Between the deck of a robot and the cabinet above it is a gap that dust and fingers should not enter. This part closes it round one end of the cabinet, as far as mid-length, where its twin begins; the yearly need is 240. The deck's top is the datum. The cabinet's floor plate lies 15 to 20 mm above it, measures 768 x 438 mm and has 24 mm corners. The cabinet is lifted off as one unit with this part on it, and its walls above stand 6 mm outside the floor plate. There is no load but a shoe or a cloth.

A skirt fixed to the floor plate lifts off with the cabinet and leaves the deck clear. I cut a strip 19.5 mm high from 2 mm 5052 and roll two corners of 24 mm inside radius, so it lies against the plate's edge all the way round. Its upper edge is level with the plate's top, and 0.5 mm stays free below, so the cabinet rests on its supports and never on the strip.

Being the same alloy as the plate, it can be stitch welded from below, where no seam shows, and both are then powder coated together. The outside ends up 4 mm behind the cabinet's walls, so the joint lies in their shadow.

It stops 0.3 mm short of mid-length. The strip that comes round from the other end then never has to be forced into place.

The model, in FreeCAD:

```python
"""Plinth. z = 0 is the ground, 412 mm below the deck's top, and x = 0 is mid-length."""

import FreeCAD as App
import Part
from FreeCAD import Vector

SKIN = 2  # thickness of the aluminium strip
SEAM = 0.3  # each half of the plinth stops this far short of mid-length
DECK_TOP = 412
CAB_X, CAB_Y, CAB_R, CAB_Z, PLINTH_INSET = 390, 225, 30, 432, 4


def rounded_block(x0, x1, y, radius, z0, z1):
    """A block from x0 to x1, with its two upright edges at x1 rounded."""
    block = Part.makeBox(x1 - x0, 2 * y, z1 - z0, Vector(x0, -y, z0))
    corners = [e for e in block.Edges if e.BoundBox.ZLength > (z1 - z0) / 2 and abs(e.CenterOfMass.x - x1) < 1e-3]
    return block.makeFillet(radius, corners)


def horseshoe(x0, x1, y, radius, thickness, z0, z1):
    """A strip that runs from x0 round one end of the robot; the sizes are its outside."""
    outside = rounded_block(x0, x1, y, radius, z0, z1)
    inside = rounded_block(x0, x1 - thickness, y - thickness, radius - thickness, z0, z1)
    return outside.cut(inside)


plinth = horseshoe(SEAM, CAB_X - PLINTH_INSET, CAB_Y - PLINTH_INSET, CAB_R - PLINTH_INSET, SKIN, DECK_TOP + 0.5, CAB_Z)

result = plinth
Part.show(result)
```
